This is the lower half of the only dry space in a flooded pool robot, 80,000 a year. Datum: pump axis, z from the pool floor, x to the right as seen from the front, y to the rear.

- A cover closes it at z = 125. The cover hangs a pump motor, 57 mm across, down to z = 72.
- A 42 mm gearmotor lies along x at y = -19.6, z = 88.5, from x = 32 to its face at x = 125. Its cap needs a 44 x 2.5 O-ring and two 3.5 mm screws, 29.5 mm from that axis.
- A round-ended circuit board, radius 41 about x = -56, sits at z = 86 on three 2.9 mm screws, at (-36, ±35) and (-91, 0).
- Four chassis towers end at z = 45, at x = -62 and 58, y = -12 and 24. Screws of 4.2 mm come up through them.
- An M12 lamp looks forward at x = 0, z = 109.
- A silica gel bag, 36 x 30 x 7 mm, lies in the bottom under the board, its middle at x = -52, y = 0.

It must stay dry 5 m deep in chlorinated or salt water, and hold the gearmotor's 4 N m peak.

The contents lie in a row: board, pump motor, gearmotor. A round-ended bowl, 48 mm in radius about x = -56 and 49, wraps them closely. I mould it in PP-GF30, which takes up little water and creeps less than plain PP.

At 5 m the water presses with 0.05 MPa. On a floor 90 mm wide and 3.4 mm thick that gives about 0.5 x 0.05 x 90² / 3.4² = 18 MPa, which is acceptable. The 24 mm radius round the floor shortens the span further.

The gearmotor goes in from the side through a 54 mm barrel, bored 45 mm, so one slide forms bore and screw ears. A second slide makes the lamp hole.

The rim is 5.5 mm thick. Its groove is 2.7 mm deep for a 3.5 mm cord, a squeeze of 23%. Six screw bosses stand outside the seal, and beads under the rim take clips between them. No screw hole opens a path into the bowl: those in legs, rim and board posts are blind, and those in the ears lie outside the barrel.

The model, in build123d:

```python
"""Motor housing. The origin is on the pool floor under the middle of the robot, 98 mm behind the pump axis."""

import math
from build123d import *

DRAFT = 0.7
TAP = {2.9: (2.3, 3.3, 6.6), 3.5: (2.8, 4.0, 7.8), 4.2: (3.4, 4.7, 9.4)}  # thread-forming screw: pilot, clearance hole, boss
LIGHT_Z = 109
FRONT_R = 63
TRACK_T = 3.5
TREAD = 3
FRONT = (-150.5, FRONT_R + TRACK_T + TREAD)  # y, z of the front wheels' axis
MODULE = 2
RING_TEETH = 50
PINION_TEETH = 12
MESH = MODULE * (RING_TEETH - PINION_TEETH) / 2
DRIVE_ANGLE, BRUSH_ANGLE = 30, 238  # where the pinions stand in the rings
DRIVE, BRUSH = [(FRONT[0] + MESH * math.cos(math.radians(a)), FRONT[1] + MESH * math.sin(math.radians(a))) for a in (DRIVE_ANGLE, BRUSH_ANGLE)]
UNIT_LEGS, LEG_Z = [(x, y) for x in (-62, 58) for y in (-110, -74)], 45
PUMP_Y, BOWL_X, BOWL_R, BOWL_Z, BOWL_FILLET, BOWL_RIM, BOX_WALL = -98, (-56, 49), 48, 60, 24, 125, 3.4
RIM_R = 55
RIM_T = 5.5
RIM_SEAL_R = 49.5
CLIPS_X = (-31.5, -3.5, 24.5)
CLIP_L = 20
BEAD = 0.9
RIM_SCREW_R, RIM_SCREWS_X, END_SCREW_ANGLE = 56.5, (-53, 46), 20
BARREL_D, BARREL_BORE, BARREL_END, CAP_EAR, EAR_ANGLE = 54, 45, 132, 29.5, 100
CAP_GLAND_D = 48.4
CAP_GLAND_L = 4
PORT_D = 12
BOARD_Z = 86
BOARD_HOLES = [(20, -35), (20, 35), (-35, 0)]


def shape(points):
    """A sketch from corners (u, v) or (u, v, radius)."""
    corners = [Vector(p[0], p[1]) for p in points]
    ends, edges = [], []
    for k, (p, c) in enumerate(zip(points, corners)):
        a, b = (corners[k - 1] - c).normalized(), (corners[(k + 1) % len(corners)] - c).normalized()
        if len(p) > 2 and p[2]:
            half = math.radians(a.get_angle(b)) / 2
            back = p[2] / math.tan(half)
            edges.append(Edge.make_three_point_arc(c + a * back, c + (a + b).normalized() * (p[2] / math.sin(half) - p[2]), c + b * back))
            ends.append((c + a * back, c + b * back))
        else:
            ends.append((c, c))
    edges += [Edge.make_line(ends[k - 1][1], e[0]) for k, e in enumerate(ends) if (ends[k - 1][1] - e[0]).length > 1e-6]
    return Face(Wire(edges))


def rect(u0, u1, v0, v1, r=0):
    return shape([(u0, v0, r), (u1, v0, r), (u1, v1, r), (u0, v1, r)])


def polar(r, angle, u=0, v=0):
    return u + r * math.cos(math.radians(angle)), v + r * math.sin(math.radians(angle))


def teardrop(a, ra, b, rb):
    """The outline round two circles."""
    way, lean = math.degrees(math.atan2(b[1] - a[1], b[0] - a[0])), math.degrees(math.acos((ra - rb) / math.dist(a, b)))
    p = [polar(ra, way + t, *a) for t in (lean, 180, -lean)] + [polar(rb, way + t, *b) for t in (-lean, 0, lean)]
    return Face(Wire([Edge.make_three_point_arc(*p[:3]), Edge.make_line(p[2], p[3]), Edge.make_three_point_arc(*p[3:]), Edge.make_line(p[5], p[0])]))


def prism(sketch, axis, start, end, draft=DRAFT):
    """The sketch drawn out along X (sketch in y, z), Y (x, z) or Z (x, y). It narrows toward end by the draft."""
    plane = {"X": Plane.YZ.offset(start), "Y": Plane.XZ.offset(-start), "Z": Plane.XY.offset(start)}[axis]
    way = Vector(*(float(axis == n) for n in "XYZ")) * (end - start)
    solid = Solid.extrude(plane * sketch, way)
    sides = [f for f in solid.faces() if abs(f.normal_at().dot(way.normalized())) < 0.5]
    return solid.draft(sides, Plane(plane.origin, z_dir=way), draft) if draft else solid


def peg(d, axis, start, end, u=0, v=0, draft=DRAFT):
    """A round boss or core pin, d across at start."""
    at = {"X": (start, u, v), "Y": (u, start, v), "Z": (u, v, start)}[axis]
    plane = Plane(at, z_dir=Vector(*(float(axis == n) for n in "XYZ")) * (end - start))
    length = abs(end - start)
    return Solid.make_cone(d / 2, d / 2 - length * math.tan(math.radians(draft)), length, plane) if draft else Solid.make_cylinder(d / 2, length, plane)


def common(a, b):
    found = a.intersect(b)
    return Compound([s for part in (found if isinstance(found, list) else [found]) for s in part.solids()])


def within(body, *solids):
    """What lies inside the body, of solids that don't touch each other."""
    return [s for tool in solids for s in common(body, tool).solids()]


def cut(*solids):
    add(list(solids), mode=Mode.SUBTRACT, clean=False)


def join(*solids):
    add(list(solids), clean=False)


RIM_SCREWS = [*(polar(RIM_SCREW_R, angle, x, PUMP_Y) for x, angle in zip(BOWL_X, (180 - END_SCREW_ANGLE, END_SCREW_ANGLE))), *((x, PUMP_Y + s * RIM_SCREW_R) for x in RIM_SCREWS_X for s in (-1, 1))]


def stadium(r):
    return teardrop((BOWL_X[0], PUMP_Y), r, (BOWL_X[1], PUMP_Y), r)


def bowl(inset):
    body = prism(stadium(BOWL_R - inset), "Z", BOWL_RIM + (inset > 0), BOWL_Z + inset)
    return body.fillet(BOWL_FILLET - inset, body.edges().group_by(Axis.Z)[0])


def clip_beads(face, way):
    """Beads for the clips' barbs, each between two end stops."""
    ridge = lambda x0, x1, s, high: prism(rect(x0, x1, PUMP_Y + s * (RIM_R - 2), PUMP_Y + s * (RIM_R - 0.15)), "Z", face - way, face + way * high, 0)
    return [r for x in CLIPS_X for s in (-1, 1) for r in (ridge(x - CLIP_L / 2 - 1, x + CLIP_L / 2 + 1, s, BEAD), *(ridge(x + e * (CLIP_L / 2 + 0.15), x + e * (CLIP_L / 2 + 2), s, 2.6) for e in (-1, 1)))]


def barrel_bores():
    y, z = DRIVE
    return [peg(BARREL_BORE, "X", BARREL_END + 1, BOWL_X[1] + 2, y, z, 0.5), peg(CAP_GLAND_D, "X", BARREL_END + 1, BARREL_END - CAP_GLAND_L, y, z, 0), peg(CAP_GLAND_D + 1.6, "X", BARREL_END + 1, BARREL_END - 2, y, z, 20),
            *(peg(TAP[3.5][0] + 0.1, "X", BARREL_END + 1, BARREL_END - 13, *polar(s * CAP_EAR, EAR_ANGLE, y, z), 0.6) for s in (-1, 1))]


def lamp_hole():
    return peg(PORT_D + 0.3, "Y", PUMP_Y - BOWL_R - 1, PUMP_Y - BOWL_R + 4.2, 0, LIGHT_Z, 0)


(y, z), under = DRIVE, BOWL_RIM - RIM_T
flange = Solid.make_loft([Plane.XY.offset(h) * stadium(r).outer_wire() for r, h in ((BOWL_R - 1, under - 0.15), (RIM_R - 0.1, under), (RIM_R, BOWL_RIM))], ruled=True)
ears = [prism(teardrop(polar(s * (CAP_EAR - 7), EAR_ANGLE, y, z), 4.2, polar(s * CAP_EAR, EAR_ANGLE, y, z), 4), "X", BARREL_END - 13, BARREL_END, 0.6) for s in (-1, 1)]
backs = prism(shape([(BARREL_END - 11, z - 40), (BARREL_END - 12.5, z), (BARREL_END - 11, z + 40), (150, z + 40), (150, z - 40)]), "Y", y - 20, y + 20, 0)
with BuildPart() as housing:
    add(bowl(0))
    join(flange, peg(BARREL_D, "X", BOWL_X[1] + 3, BARREL_END, y, z, 0.5), *clip_beads(under, -1))
    join(*within(backs, *ears))
    join(*(peg(TAP[4.2][2] + 0.6, "Z", BOWL_Z + 2.6, LEG_Z, *at) for at in UNIT_LEGS), *(peg(TAP[3.5][2] + 0.4, "Z", BOWL_RIM, BOWL_RIM - 12.4, *at) for at in RIM_SCREWS))
    cut(*(peg(TAP[3.5][0] + 0.2, "Z", BOWL_RIM + 1, BOWL_RIM - 10.4, *at, 0.5) for at in RIM_SCREWS))
    cut(bowl(BOX_WALL), *barrel_bores(), lamp_hole())
    cut(prism(stadium(RIM_SEAL_R + 2.2), "Z", BOWL_RIM + 1, BOWL_RIM - 2.7, 0).cut(prism(stadium(RIM_SEAL_R - 2.2), "Z", BOWL_RIM + 2, under, 0)))  # O-ring groove
    posts = [(BOWL_X[0] + u, PUMP_Y + v) for u, v in BOARD_HOLES]
    join(*within(bowl(1.5), *(peg(6.4, "Z", BOWL_Z, BOARD_Z, *at, 0.55) for at in posts)))
    join(*(prism(rect(BOWL_X[0] - 6, BOWL_X[0] + 14, PUMP_Y + s * 14.8, PUMP_Y + s * 16.8), "Z", BOWL_Z + 2, BOWL_Z + 10) for s in (-1, 1)))  # ribs that grip the desiccant
    cut(*(peg(TAP[2.9][0], "Z", BOARD_Z + 1, BOARD_Z - 9, *at, 0) for at in posts), *(peg(TAP[4.2][0] + 0.1, "Z", LEG_Z - 1, BOWL_Z, *at, 0.5) for at in UNIT_LEGS))

result = housing.part
```
